Two castors and a laser scanner need a carrier under one end of our mobile robot. Datum: floor z = 0, robot's centre x = y = 0, x toward that end.

- Castors: tops at z = 100, centres at x = 310, y = ±160. Each has four M6 screws on a 48 mm square, reaching 6 mm past its plate. Trail is 24 mm, load up to 880 N on either one.
- Chassis plate, steel: underside at z = 193.65, for welding.
- End wall, 3 mm steel: outer face at x = 342, from y = −178 to 138. It hangs from the chassis plate and may stand on your part.
- Scanner: stands on your part, held from below by two M5 at (360, 163) and (324, 199). It scans 67 mm above its base and must look out between z = 163 and 194.
- Covers: inner faces at x = 388 and y = ±227, corner radius 58.

Indoor use, 50 a year.

The castors and the scanner want one level plate at z = 100, hung 94 mm below the chassis. A single bent plate does both: a flat shelf and an upright web that is welded to the chassis. It is 6.35 mm S235, laser cut, bent, then tapped, and coated with the weldment.

The thickness gives the M6 screws a full diameter of thread, so no nuts are needed above the castors. It also puts the scanner's base at 106 mm and its beam at 173 mm, inside the slot.

The web stands at x = 255 and the end wall at 342, so the castors' line at 310 is carried on both sides. The web is 250 mm wide and the shelf 422 mm. With a castor trailing outward, its load acts 59 mm beyond the web's end: 880 x 59 / (101 x 6.35² / 6) = 76 MPa, well under the steel's 235.

The outer corners have a 42 mm radius and stay 16 mm clear of the cover.

CAD program (FreeCAD, mm):

```python
"""Castor bridge. Carries the front castors and a scanner; drawn at the +x end."""

import math
import FreeCAD as App
import Part
from FreeCAD import Vector

PLATE_T = 6.35
CLEAR = {2: 2.4, 2.5: 2.9, 3: 3.4, 4: 4.5, 5: 5.5, 6: 6.6, 8: 9, 10: 11}
SILL = 200
CHASSIS_LOW = SILL - PLATE_T
CASTOR_XS = (-310, 264)
CASTOR_Y = 160
CASTOR_H = 100
CASTOR_HOLES = 48
BRIDGE_X, BRIDGE_Y, BRIDGE_WEB, BRIDGE_CORNER = (255, 372), 211, 250, 42
NECK = (342, 181)
SCANNER_SCREWS = 50


def circle_of(pcd, count, z=0.0, start=0.0, centre=(0, 0)):
    angles = [math.radians(start + 360 * k / count) for k in range(count)]
    return [Vector(centre[0] + pcd / 2 * math.cos(a), centre[1] + pcd / 2 * math.sin(a), z) for a in angles]


def grid_of(size, z=0.0, centre=(0, 0)):
    return [Vector(centre[0] + i * size[0] / 2, centre[1] + k * size[1] / 2, z) for i in (-1, 1) for k in (-1, 1)]


def edges_at(shape, *middles):
    """The edges whose midpoints are the given points."""
    return [e for e in shape.Edges if any(e.CenterOfMass.distanceToPoint(m) < 1e-3 for m in middles)]


def holes(places, d, depth):
    return [Part.makeCylinder(d / 2, depth, p, Vector(0, 0, -1)) for p in places]


def scanner_screws(z, centre=NECK):
    return circle_of(SCANNER_SCREWS, 2, z, -45, centre)


def castor_screws(z, centre=(0, 0)):
    return grid_of((CASTOR_HOLES, CASTOR_HOLES), z, centre)


t, (web, nose), y = PLATE_T, BRIDGE_X, BRIDGE_Y
flat = web + 2.5 * t
top = CASTOR_H + t

plate = Part.makeBox(nose - flat, 2 * y, t, Vector(flat, -y, CASTOR_H))
for x, radius in ((flat, 5), (nose, BRIDGE_CORNER)):
    corners = edges_at(plate, Vector(x, -y, CASTOR_H + t / 2), Vector(x, y, CASTOR_H + t / 2))
    plate = plate.makeFillet(radius, corners)

# The bent sheet: web, bend and a short lap into the plate
section = [
    (web, CHASSIS_LOW),
    (web, CASTOR_H),
    (flat + 1, CASTOR_H),
    (flat + 1, top),
    (web + t, top),
    (web + t, CHASSIS_LOW),
]
points = [Vector(x, -BRIDGE_WEB / 2, z) for x, z in section]
bend = Part.Face(Part.makePolygon(points + points[:1])).extrude(Vector(0, BRIDGE_WEB, 0))
bend = bend.makeFillet(2.5 * t, edges_at(bend, Vector(web, 0, CASTOR_H)))
bend = bend.makeFillet(1.5 * t, edges_at(bend, Vector(web + t, 0, top)))

bridge = plate.fuse(bend).removeSplitter()

screws = []
for side in (-1, 1):
    screws += holes(castor_screws(top, (-CASTOR_XS[0], side * CASTOR_Y)), 6, t)
screws += holes(scanner_screws(top), CLEAR[5], t)
bridge = bridge.cut(screws)

result = bridge
Part.show(result)
```
